A swivel caster has to stand in a well of a robot's base plate, and this part carries it.

- Datum: caster's swivel axis, floor z = 0, y pointing out of the robot.
- Caster: M10 stem, 16 long, seated at z 78. Its wheel sweeps a radius of 43.8.
- Base plate: top at z 30, well 92 wide, widening to 132 from y 16 outward, where the edge sensors look through; M6 threads at x ±69.
- Another plate lies at z 155; the caster's nut needs 11.4 of height.
- Two edge sensors, 31 × 20 × 11, one on each side. The eye sits at y 5, z 52 and looks 40 degrees outward from straight down. Each has two M3 holes, 25.4 apart and 3 behind its front. Their view to the floor must stay free.
- Load: up to 190 N upward when the robot is about to tip.
- Indoor floors, wet mopping. 2,400 a year.

I fold a hat section from 4 mm steel: two feet on the plate, two legs, and a top at the stem's height. Laser and press brake suit 2,400 a year without a die, and zinc plating stands the mopping.

The legs are 96 mm apart inside, which leaves 4.2 mm round the sweeping wheel. The strip is 44 mm wide. As a simple beam of 100 mm it sees 190 × 100 / 4 = 4,750 N mm. Across the 10.5 mm stem hole the section modulus is 33.5 × 4² / 6 = 89 mm³, so the stress is 53 MPa, low for this steel.

The legs' outer faces are the right place for the edge sensors, and 4 mm is enough to tap M3 straight into them, on a line tilted 40 degrees. The feet would stand in the beam, so feet and lower legs are cut away beyond y 12, up to z 42. The foot screws stay on the caster's centre line.

The part in FreeCAD (millimetres):

```python
"""Caster bridge."""

import FreeCAD as App
import Part
from FreeCAD import Vector

BOTTOM_Z = 24
BOTTOM_T = 6
FLOOR = BOTTOM_Z + BOTTOM_T
CASTER_H = 78
CASTER_STEM = (10, 16)
BRIDGE_SPAN, BRIDGE_FOOT, BRIDGE_W, BRIDGE_T, BRIDGE_SCREW, BRIDGE_NOTCH = 48, 77, 44, 4, 69, (12, 42)
FLOOR_SENSOR_HOLES = (12.7, 3)
FLOOR_EYE = (5, 52)
FLOOR_LEAN = 40
CLEAR = {2: 2.4, 3: 3.4, 4: 4.5, 5: 5.5, 6: 6.6, 10: 10.5}  # clearance holes to ISO 273


def hat(span, foot, z0, z1, t):
    """A hat section: half its clear span, half its width, and the heights of its two undersides."""
    under = [(span, z1), (span, z0), (foot, z0)]
    over = [(foot, z0 + t), (span + t, z0 + t), (span + t, z1 + t)]
    half = under + over
    points = [Vector(x, -BRIDGE_W / 2, z) for x, z in half + [(-x, z) for x, z in half[::-1]]]
    return Part.Face(Part.makePolygon(points + points[:1]))


def bends(shape, corners):
    """The long edges at these corners of the section, on both sides."""
    places = [Vector(s * x, 0, z) for x, z in corners for s in (-1, 1)]
    return [e for e in shape.Edges if any((e.CenterOfMass - p).Length < 1e-3 for p in places)]


# The strip is bent to an inside radius of one thickness
bridge = hat(BRIDGE_SPAN, BRIDGE_FOOT, FLOOR, CASTER_H, BRIDGE_T).extrude(Vector(0, BRIDGE_W, 0))
inside = [(BRIDGE_SPAN, CASTER_H), (BRIDGE_SPAN + BRIDGE_T, FLOOR + BRIDGE_T)]
outside = [(BRIDGE_SPAN + BRIDGE_T, CASTER_H + BRIDGE_T), (BRIDGE_SPAN, FLOOR)]
bridge = bridge.makeFillet(BRIDGE_T, bends(bridge, inside))
bridge = bridge.makeFillet(2 * BRIDGE_T, bends(bridge, outside))

# The feet stand back from the sensors' view
cuts = [Part.makeBox(2 * BRIDGE_FOOT, BRIDGE_W, BRIDGE_NOTCH[1], Vector(-BRIDGE_FOOT, BRIDGE_NOTCH[0], 0))]

for x, d in ((-BRIDGE_SCREW, CLEAR[6]), (BRIDGE_SCREW, CLEAR[6]), (0, CLEAR[CASTER_STEM[0]])):
    cuts.append(Part.makeCylinder(d / 2, 2 * CASTER_H, Vector(x, 0, 0)))

# Each sensor hole runs through both legs
lean = App.Rotation(Vector(1, 0, 0), FLOOR_LEAN)
for s in (-1, 1):
    spot = lean.multVec(Vector(0, s * FLOOR_SENSOR_HOLES[0], FLOOR_SENSOR_HOLES[1]))
    start = Vector(-BRIDGE_FOOT, *FLOOR_EYE) + spot
    cuts.append(Part.makeCylinder(3 / 2, 2 * BRIDGE_FOOT, start, Vector(1, 0, 0)))

result = bridge.cut(cuts).removeSplitter()
Part.show(result)
```
